Housing for the tail rotor shaft at the end of a helicopter's boom. Datum: middle of the shaft, which lies along x; z runs forward along the boom.
- Boom: tube 40 mm outside, its end at z = 45, held so that it can be taken off again.
- Two M3 bolts along x at z = 60 and 90 also hold a fin on the flat at x = −22 and a bracket on the flat at x = 22.
- Shaft bearings 6 × 13 × 5 with flanges 15 × 1; the flanges' inner faces are at x = ±15.5.
- A 9 mm belt comes through the boom to a 24 mm pulley between the bearings. It must come off when the shaft is drawn out sideways.
- Rotor thrust 23 N along the shaft, belt pull about 100 N.
- Open air and spray mist; 100 a year.

Socket and belt passage are round, so the case starts as a turned 6061-T6 barrel, 46 mm across. The rest is milled.

The boom slides into a 40.04 mm socket and stops on a shoulder at z = 45. Behind it a 35 mm bore lets both belt runs through. A 2.4 mm slit, 55 mm long, lets the two cross bolts pinch the socket on the tube, so nothing is bonded. The bolts lie on the centre line, between the belt's runs.

Two flats, 44 mm apart, seat the fin and the bracket.

At the rear the barrel opens into a fork with a 33 mm gap and cheeks 5.5 mm thick. Both bearing seats are bored in line through the cheeks. The bearings go in from inside until their flanges meet the cheeks, which puts the flange faces at 15.5 mm. The fork is open to the rear, so with the shaft out, pulley and belt come free. The nose tapers behind the bearings. Above and below them the round barrel thins the cheeks toward the outside, and leaves about 4 mm of metal at each bearing's outer end.

The model, in build123d:

```python
"""Tail case."""

import math
from build123d import *

CLEAR = {3: 3.4, 4: 4.5, 5: 5.5, 6: 6.6}  # ISO 273 medium
BEARINGS = {"MR126": (6, 12, 4), "MF126": (6, 12, 4), "F686": (6, 13, 5), "688": (8, 16, 5), "6900": (10, 22, 6), "6901": (12, 24, 6), "6805": (25, 37, 7)}
RING_FIT = 0.01  # a ball bearing's interference on the diameter: N7, k5
SEAT = {name: round(outside - RING_FIT, 2) for name, (_, outside, _) in BEARINGS.items()}
BOND = 0.04  # play on the diameter of the boom in its socket, until the bolts pinch it; nothing is bonded here
BOOM_D = 40
BOOM_X = (-1250, -170)
TAIL_X = -1295
CASE_HALF, CASE_D, CASE_L, CASE_SCREWS = 22, 46, 105, (60, 90)
CASE_NOSE, CASE_FORK, CASE_BORE, CASE_SLIT = 13, (16.5, 22), 35, (2.4, 55)
LOW = (Align.CENTER, Align.CENTER, Align.MIN)


def outline(points, plane=Plane.XY):
    """A face through corners (u, v), or (u, v, radius) where a corner is rounded."""
    spots, runs = [Vector(p[0], p[1]) for p in points], []
    for k, p in enumerate(points):
        here, radius = spots[k], p[2] if len(p) > 2 else 0
        back, ahead = (spots[k - 1] - here).normalized(), (spots[(k + 1) % len(spots)] - here).normalized()
        half = math.radians(back.get_angle(ahead)) / 2
        leg = radius / math.tan(half)
        runs.append([here + back * leg, here + (back + ahead).normalized() * (radius / math.sin(half) - radius), here + ahead * leg] if radius else [here])
    edges = []
    for run, following in zip(runs, runs[1:] + runs[:1]):
        if len(run) == 3:
            edges.append(Edge.make_three_point_arc(*run))
        if (run[-1] - following[0]).length > 1e-6:
            edges.append(Edge.make_line(run[-1], following[0]))
    face = Face(Wire(edges))
    return plane * (face if face.normal_at().Z > 0 else -face)


def half_section(points):
    """What a turned piece is revolved from: corners (r, z), or (r, z, chamfer)."""
    spots, corners = [Vector(p[0], p[1]) for p in points], []
    for k, p in enumerate(points):
        neighbours = (spots[k - 1], spots[(k + 1) % len(spots)])
        corners += [spots[k] + (n - spots[k]).normalized() * p[2] for n in neighbours] if len(p) > 2 else [spots[k]]
    return outline([(c.X, c.Y) for c in corners], Plane.XZ)


def mirrored(points):
    """The whole of an outline whose half at u > 0 is given."""
    return points + [(-p[0], *p[1:]) for p in points[::-1]]


def boss(start, way, d, length, mode=Mode.ADD):
    with Locations(Plane(start, z_dir=way).location):
        Cylinder(d / 2, length, align=LOW, mode=mode)


def bore(start, way, d, depth):
    boss(start, way, d, depth, Mode.SUBTRACT)


CASE_OUTLINE = mirrored([(CASE_D / 2 + 1, CASE_FORK[1] + 6), (CASE_NOSE - 3, -CASE_NOSE, 9)])[::-1]
CASE_FORK_OUTLINE = mirrored([(CASE_FORK[0], -CASE_NOSE - 5), (CASE_FORK[0], CASE_FORK[1], 5.5)])
CASE_SLIT_OUTLINE = mirrored([(CASE_SLIT[0] / 2, CASE_L + 3), (CASE_SLIT[0] / 2, CASE_L - CASE_SLIT[1], 1.18)])


def case_barrel():
    socket, floor = BOOM_X[0] - TAIL_X, CASE_FORK[1] - 5
    with BuildPart() as turned:
        revolve(half_section([(0, -CASE_NOSE), (CASE_D / 2, -CASE_NOSE, 0.5), (CASE_D / 2, CASE_L, 1), ((BOOM_D + BOND) / 2, CASE_L, 0.8), ((BOOM_D + BOND) / 2, socket), (CASE_BORE / 2, socket), (CASE_BORE / 2, floor),
                              (0, floor)]), Axis.Z)
    return turned.part


with BuildPart() as case:
    add(case_barrel())
    extrude(outline([*CASE_OUTLINE, (CASE_D, CASE_L + 1), (-CASE_D, CASE_L + 1)], Plane.YZ), amount=CASE_HALF, both=True, mode=Mode.INTERSECT)
    extrude(outline(CASE_FORK_OUTLINE, Plane.XZ), amount=CASE_D, both=True, mode=Mode.SUBTRACT)
    extrude(outline(CASE_SLIT_OUTLINE, Plane.XZ), amount=CASE_D, dir=(0, 1, 0), mode=Mode.SUBTRACT)
    bore((-CASE_HALF, 0, 0), (1, 0, 0), SEAT["F686"], 2 * CASE_HALF)  # the bearings go in from inside, up to their flanges
    for z in CASE_SCREWS:  # these bolts pass between the belt's two runs, pinch the socket, and hold fin and lever bracket
        bore((-CASE_HALF, 0, z), (1, 0, 0), CLEAR[3], 2 * CASE_HALF)

result = case.part
```
